A toy's AAA cell needs a contact at each end, the same part for both. 60,000 are used a year. Heights are from the cell's axis.

- Each contact slides down a groove at the end of the cell bay, 10.6 mm wide at the top, about 10.4 mm near the bottom and 0.5 to 0.7 mm thick. Rails in front of it reach 1.55 mm in from the end wall.
- The cell's plus pip may stand only 0.8 mm proud, and must still touch.
- At the minus end a coil spring, 3.2 mm inside and 4 mm outside, is soldered on and pushes with 3.7 N.
- The bay's floor is 5.8 mm down and 1 mm thick, with a slot 3 by 0.8 mm. A 0.9 mm lead is soldered below it.
- The door's underside is 5.6 mm up.
- Current: 0.41 A, 1 A at starting. The contact must not lift out with the cell.

Both ends can share one stamping because a single dimple serves twice. It stands 0.8 mm high, which brings it to within 0.5 mm of the rails' face, so the shortest pip reaches it. Its foot is 3.2 mm across and centres the spring for soldering.

The plate is 0.3 mm DC01 steel, 10 mm wide, pierced, embossed and blanked in a progressive die. Nickel plating keeps it from rusting and takes solder.

A small barb on each edge brings the width to 10.5 mm and bites as the groove narrows. The real hold is the tail: 2.4 mm wide, it passes through the floor and is bent over by 35° after fitting, so the contact can't lift out. The tail ends in a 1.1 mm eye for the lead, well below the floor, where the iron stays off the plastic.

CAD program (OpenSCAD, mm):

```openscad
// Contact plate.

$fn = 96;

CELL_Z = 24.4;
BAY_Z = 18.6;
STRIP = 0.3;
CONTACT_W = 10;
CONTACT_TOP = 4.8;
DIMPLE_D = 1.6;
DIMPLE_H = 0.8;  // at most 0.5 behind the rails, so the shortest pip of IEC 60086 (0.8) bears on it
TAIL_W = 2.4;
TAIL_L = 8;
TAIL_HOLE = 1.1;
BARB = 0.25;
// the tail is bent after fitting; its eye stands 4.7 under the floor, free for the iron
TAIL_BEND = BAY_Z - CELL_Z - 0.8;
TAIL_R = 0.3;
TAIL_ANGLE = 35;

eps = 0.01;
lap = 0.1;  // the bend runs this far into the flats on either side

half = CONTACT_W / 2;
foot = BAY_Z - CELL_Z;

// The flat of a contact, about the cell's axis: plate with a barb on each edge, and the solder tail.
// Each corner is [x, y, fillet radius].
side = [
    [TAIL_W / 2, foot - TAIL_L, 0.6],
    [TAIL_W / 2, foot, 0.2],
    [half, foot, 0.6],
    [half, foot + 1.5, 0],
    [half + BARB, foot + 2.5, 0],
    [half + BARB, foot + 3.2, 0],
    [half, foot + 3.4, 0],
    [half, CONTACT_TOP, 0.6]
];
contact_outline = concat(side, [for (i = [len(side) - 1 : -1 : 0]) [-side[i][0], side[i][1], side[i][2]]]);

TAIL_EYE = [0, foot - TAIL_L + TAIL_W / 2];
TAIL_ARC = TAIL_ANGLE * PI / 180 * (TAIL_R + STRIP / 2);
TAIL_AXIS = [0, TAIL_BEND, STRIP + TAIL_R];

function xy(p) = [p[0], p[1]];
function unit(v) = v / norm(v);

// Arc in a square corner p, from the edge to a round to the edge to b.
function corner(p, a, b, r) =
    let (u = unit(a - p), v = unit(b - p))
    [for (i = [0 : 24]) let (t = i * 90 / 24) p + r * (u + v - v * cos(t) - u * sin(t))];

function rounded(pts) =
    let (n = len(pts))
    [for (i = [0 : n - 1])
        let (p = pts[i])
        each p[2] == 0
            ? [xy(p)]
            : corner(xy(p), xy(pts[(i + n - 1) % n]), xy(pts[(i + 1) % n]), p[2])];

module flat() {
    difference() {
        polygon(rounded(contact_outline));
        translate(TAIL_EYE) circle(d = TAIL_HOLE);
    }
}

// 45 degree cone standing on z = 0, with its foot run on below
module dimple() {
    translate([0, 0, -eps])
        cylinder(h = DIMPLE_H + eps, r1 = DIMPLE_D / 2 + DIMPLE_H + eps, r2 = DIMPLE_D / 2);
}

module plate() {
    difference() {
        union() {
            linear_extrude(STRIP)
                intersection() {
                    flat();
                    translate([-CONTACT_W, TAIL_BEND])
                        square([2 * CONTACT_W, CONTACT_TOP - TAIL_BEND + 1]);
                }
            translate([0, 0, STRIP]) dimple();
        }
        dimple();
    }
}

module tail() {
    linear_extrude(STRIP)
        intersection() {
            flat();
            translate([-TAIL_W, TAIL_BEND - TAIL_ARC - TAIL_L])
                square([2 * TAIL_W, TAIL_L]);
        }
}

// One face of the bend, seen from the side about the bend's axis
function bend_line(r) = concat(
    [[lap, -r]],
    [for (i = [0 : 10]) let (t = i * TAIL_ANGLE / 10) [-r * sin(t), -r * cos(t)]],
    [[-r * sin(TAIL_ANGLE) - lap * cos(TAIL_ANGLE), -r * cos(TAIL_ANGLE) + lap * sin(TAIL_ANGLE)]]
);

module bend() {
    inner = bend_line(TAIL_R);
    translate(TAIL_AXIS)
        rotate([90, 0, 90])
            linear_extrude(TAIL_W, center = true)
                polygon(concat(
                    bend_line(TAIL_R + STRIP),
                    [for (i = [len(inner) - 1 : -1 : 0]) inner[i]]
                ));
}

union() {
    plate();
    bend();
    translate(TAIL_AXIS)
        rotate([-TAIL_ANGLE, 0, 0])
            translate([0, TAIL_ARC, 0] - TAIL_AXIS)
                tail();
}
```
